Please design the piece that carries the end turns at each end of a nine-tooth stator. Datum: the stack's end face and the axis, with 0° on a tooth. Teeth are 1.8 mm wide between 6.55 and 9.4 mm from the axis, and the bore is 12 mm. The slots open into it through mouths 1.1 mm wide, which a 0.8 mm winding needle must pass. Film liners 0.125 mm thick stand 1 mm out of every slot. The stack has 0.8 mm holes at radius 10.05 mm, at 80°, 200° and 320°. A circuit board rests 3.6 mm above the datum, with 1 mm slots over the same three places. The surrounding bore is 22 mm at one end of the stack and 21.4 mm at the other, where a wall stands 4.5 mm from the stack. Each tooth takes 34 turns of 0.25 mm wire under tension, later varnished. 3,000 a year.

Winding tension and the fine shape point to a glass-filled nylon moulding, and 3,000 a year pays for a small mould.

A rim outside and a tab inside each tooth stand 3.6 mm high. They keep the end turns in place and carry the board. Between them the wire lies on a bed 1.6 mm high and 2.1 mm wide, with R0.4 edges so that it isn't bent over a corner. The underside is rebated 1.2 mm deep, which houses the liners' ends with 0.2 mm to spare.

Three 0.7 mm pegs run right through. They reach 0.8 mm into the stack and 0.8 mm into the board's slots, and at the walled end they stop 0.1 mm short of the wall. The rim is 21.2 mm across. A flat 10 mm from the axis takes the gate, so that its stub stays clear of the bore.

CAD program (CadQuery, mm):

```python
"""End insulator. Rim, crowned teeth and inner tabs that keep the end turns, rebated for the liners; z = 0 lies on the stack."""

import math
import cadquery as cq

TEETH = 9
STACK_ID = 12
TOOTH_W, SHOE_U, YOKE_U, SLOT_MOUTH, SLOT_R = 1.8, 6.55, 9.4, 1.1, 0.3  # _U: along a tooth, from the axis
PEG_CIRCLE_R = 10.05
PEG_D = 0.7
PEG_H = 0.8
PEG_ANGLE = 80
LINING = 0.15  # what the winding keeps from the iron
INSULATOR_OD, INSULATOR_ID, INSULATOR_T, INSULATOR_H, CROWN_R = 21.2, STACK_ID, 1.6, 3.6, 0.4
GATE_FLAT_U = 10  # a flat on the insulator's rim keeps the gate's vestige clear of the housing
REBATE_H = INSULATOR_T - CROWN_R
HALF_PITCH = math.radians(180 / TEETH)


def turned(x, y, degrees):
    """A point turned about the axis."""
    c, s = math.cos(math.radians(degrees)), math.sin(math.radians(degrees))
    return x * c - y * s, x * s + y * c


def rounded_prism(corners, height):
    """A prism on z = 0 from (x, y) or (x, y, radius) corners."""
    prism = cq.Workplane("XY").polyline([c[:2] for c in corners]).close().extrude(height)
    for x, y, r in (c for c in corners if len(c) == 3):
        prism = prism.edges(cq.selectors.NearestToPointSelector((x, y, height / 2))).fillet(r)
    return prism


def mirrored_slot(half):
    """Both flanks of a slot that lies along +X, from corners given along and across the tooth beside it."""
    lower = [(*turned(u, v, -180 / TEETH), *r) for u, v, *r in half]
    return lower + [(x, -y, *r) for x, y, *r in reversed(lower) if abs(y) > 1e-6]


def flank_v(u, gap):
    """Where the flank of a gap down the slot's middle lies across a tooth."""
    return u * math.tan(HALF_PITCH) - gap / 2 / math.cos(HALF_PITCH)


def slot_corners(inset=0.0):
    """A slot from inside the bore to the yoke, counter-clockwise."""
    shoe, flank, yoke, r = SHOE_U + inset, TOOTH_W / 2 + inset, YOKE_U - inset, SLOT_R - inset
    return mirrored_slot([(5, flank_v(5, SLOT_MOUTH)), (shoe, flank_v(shoe, SLOT_MOUTH)), (shoe, flank, r), (yoke, flank, r), (yoke, yoke * math.tan(HALF_PITCH), r)])


def cut_around(body, tool, start_angle=0.0):
    """Cut the tool from the body once per tooth."""
    for k in range(TEETH):
        body = body.cut(tool.rotate((0, 0, 0), (0, 0, 1), start_angle + 360 / TEETH * k))
    return body


PEG_SPOTS = [turned(PEG_CIRCLE_R, 0, PEG_ANGLE + 120 * k) for k in range(3)]

insulator = cq.Workplane("XY").circle(INSULATOR_OD / 2).circle(INSULATOR_ID / 2).extrude(INSULATOR_H)
insulator = insulator.cut(
    cq.Workplane("XY", origin=(GATE_FLAT_U, 0, 0)).box(INSULATOR_OD, INSULATOR_OD, INSULATOR_H, centered=(False, True, False))
)
insulator = cut_around(insulator, rounded_prism(slot_corners(LINING), INSULATOR_H), 180 / TEETH)

rebate = rounded_prism(
    mirrored_slot([(5, TOOTH_W / 2), (YOKE_U, TOOTH_W / 2, SLOT_R), (YOKE_U, flank_v(YOKE_U, 0), SLOT_R)]), REBATE_H
)
insulator = cut_around(insulator, rebate, 180 / TEETH)

bed_plane = cq.Workplane("YZ", origin=(SHOE_U + LINING, 0, 0))
bed_length = YOKE_U - SHOE_U - 2 * LINING
crown = bed_plane.rect(TOOTH_W + 2 * LINING, 2 * INSULATOR_T).extrude(bed_length).edges("|X").fillet(CROWN_R)
bed = (
    bed_plane.center(0, REBATE_H + INSULATOR_H / 2)
    .rect(TOOTH_W + 1, INSULATOR_H)
    .extrude(bed_length)
    .cut(crown)
)
insulator = cut_around(insulator, bed)

pegs = (
    cq.Workplane("XY", origin=(0, 0, -PEG_H))
    .pushPoints(PEG_SPOTS)
    .circle(PEG_D / 2)
    .extrude(INSULATOR_H + 2 * PEG_H)
)
insulator = insulator.union(pegs).faces("<Z or >Z").edges().chamfer(0.15)

result = insulator
```
